- Closes the bore of a spring detent that holds a prosthetic thumb in its two positions, and backs up the spring.
- Datum: the outer end face of the bore.
- Thread in the aluminium housing: M7 × 0.75, 5 mm deep, followed by a plain 6.25 mm bore.
- Spring: 6 mm outside, 1.2 mm wire. Its end must sit 3.5 mm inside the datum.
- Spring force: 61 N at rest, 95 N as the thumb passes between positions.
- Nothing may stand out beyond the datum.
- A clinic must be able to remove it with a screwdriver, to change spring or pin through the same hole.
- 100 a year.

The thread is wider than the spring, so pin and spring can go in through the same hole. That calls for M7 × 0.75, which is hard to find as a stock set screw, so the plug is made: threaded on stainless 303 bar, parted off, faced and slotted.

Its length follows from the spring's seat. At 3.5 mm the inner face sits where the spring needs it, and the outer face ends flush. That gives about four turns of thread, ample for 95 N.

The inner face is flat and covers the whole end coil. A slot 1 mm wide and 1.2 mm deep runs right across the outer face. It leaves 2.3 mm of metal beneath, and the full width gives a screwdriver a good hold against the spring's push. The ends have a 0.3 mm lead-in. The thread is 0.46 mm deep, so this eases the start but doesn't rule out crossing: turn the plug backwards until it drops, then screw it in. Threadlocker keeps the plug from creeping out as the detent clicks.

The part in build123d (millimetres):

```python
"""Detent screw. A slotted plug, screwed in flush with the outer end face of its bore, which is z = 0"""

from build123d import *

LEAD_IN = 0.3
FAR = 150
DRIVER_SLOT = (0.6, 0.7)  # default width and depth; this plug takes DETENT_SLOT instead
DETENT_SCREW = (7, 3.5, 0.75)
DETENT_SLOT = (1, 1.2)


def polygon(points, radius=0):
    face = Face(Wire.make_polygon(points))
    face = face if face.normal_at().Z > 0 else Face(Wire.make_polygon(points[::-1]))
    return face.fillet_2d(radius, face.vertices()) if radius else face


def oblong(x0, x1, y0, y1, radius=0):
    return polygon([(x0, y0), (x1, y0), (x1, y1), (x0, y1)], radius)


def across(face, x0, x1=None, mode=Mode.ADD):
    """Extrudes a (y, z) outline from x0 to x1, or x0 wide about the middle."""
    x0, x1 = (-x0 / 2, x0 / 2) if x1 is None else (x0, x1)
    return extrude(Plane.YZ.offset(x0) * face, x1 - x0, dir=(1, 0, 0), mode=mode)


def turned(points, frame=Location(), mode=Mode.ADD):
    """Revolves an (r, z) outline about a frame's z."""
    return revolve(frame * (Plane.XZ * polygon(points)), Axis(frame.position, Plane(frame).z_dir), mode=mode)


def ring_profile(bore_d, d, z0, z1, edge=LEAD_IN):
    a, b = bore_d / 2, d / 2
    return [(a, z0), (b - edge, z0), (b, z0 + edge), (b, z1 - edge), (b - edge, z1), (a, z1)]


def driver_slot(z, out, size=DRIVER_SLOT):
    """For a screwdriver, across the end of a pin that faces up (1) or down (-1)."""
    width, depth = size
    across(oblong(-width / 2, width / 2, z - out * depth, z + out), FAR, mode=Mode.SUBTRACT)


d, length, _ = DETENT_SCREW
with BuildPart() as plug:
    turned(ring_profile(0, d, -length, 0))
    driver_slot(0, 1, DETENT_SLOT)

result = plug.part
```
